A 750 W supply draws up to 8.6 A from 100 V mains and must also run on 240 V. This part turns that current into DC ahead of a 400 V stage.

Requirements:
- Heat at full load no more than 15 W, passed into an upright aluminium sink 32 mm long.
- One M3 hole in the sink, 17.5 mm above the board's top, at mid-length.
- No more than 10 mm from the sink's face to the board's edge, screw head included.
- The sink carries no insulator, so the part must isolate itself.
- At least 3 mm between the metal of neighbouring leads at the board, which is 1.6 mm thick.
- 200,000 pieces a year, bought in.

Four separate diodes would need four fixings, while a GBU bridge needs one screw and insulates its own back. The body is 22 × 3.5 × 18.5 mm, so it fits the 32 mm sink. With a 2.4 mm screw head and thermal compound it stands about 6 mm off the sink's face.

Heat decides the grade. The mean current is 0.9 × 8.6 = 7.7 A, and it always passes two diodes. At about 0.85 V each that is 13 W, so a low-drop type rated 25 A and 600 V is chosen.

The hole sits 4 mm below the body's top, which leaves the body 3 mm above the board. The four 1.2 mm leads run straight down at 5.08 mm pitch, with 3.9 mm between them.

The part in FreeCAD (millimetres):

```python
"""Bridge rectifier. GBU, its back on y = 0."""

import FreeCAD as App
import Part
from FreeCAD import Vector

PCB = 1.6
LEAD_OUT = 1.2
GBU = (22, 3.5, 18.5)
SINK_LIFT = 1.5
FIN = 1.2
FIN_PITCH = 4.4
DEVICE_Z = SINK_LIFT + FIN / 2 + 3.5 * FIN_PITCH  # screws, midway between two fins
PITCH = 2.54
BRIDGE_LEADS = [(PITCH * k, -2.85, 1.2) for k in (-3, -1, 1, 3)]


def wires(leads, top):
    """Round leads, from under the main board up to a height above it."""
    bottom = -PCB - LEAD_OUT
    return [Part.makeCylinder(d / 2, top - bottom, Vector(x, y, bottom)) for x, y, d in leads]


body = Part.makeBox(*GBU, Vector(-GBU[0] / 2, -GBU[1], DEVICE_Z + 4 - GBU[2]))
hole = Part.makeCylinder(1.7, GBU[1] + 2, Vector(0, -GBU[1] - 1, DEVICE_Z), Vector(0, 1, 0))
bridge = body.cut(hole).multiFuse(wires(BRIDGE_LEADS, DEVICE_Z / 2)).removeSplitter()

result = bridge
Part.show(result)
```
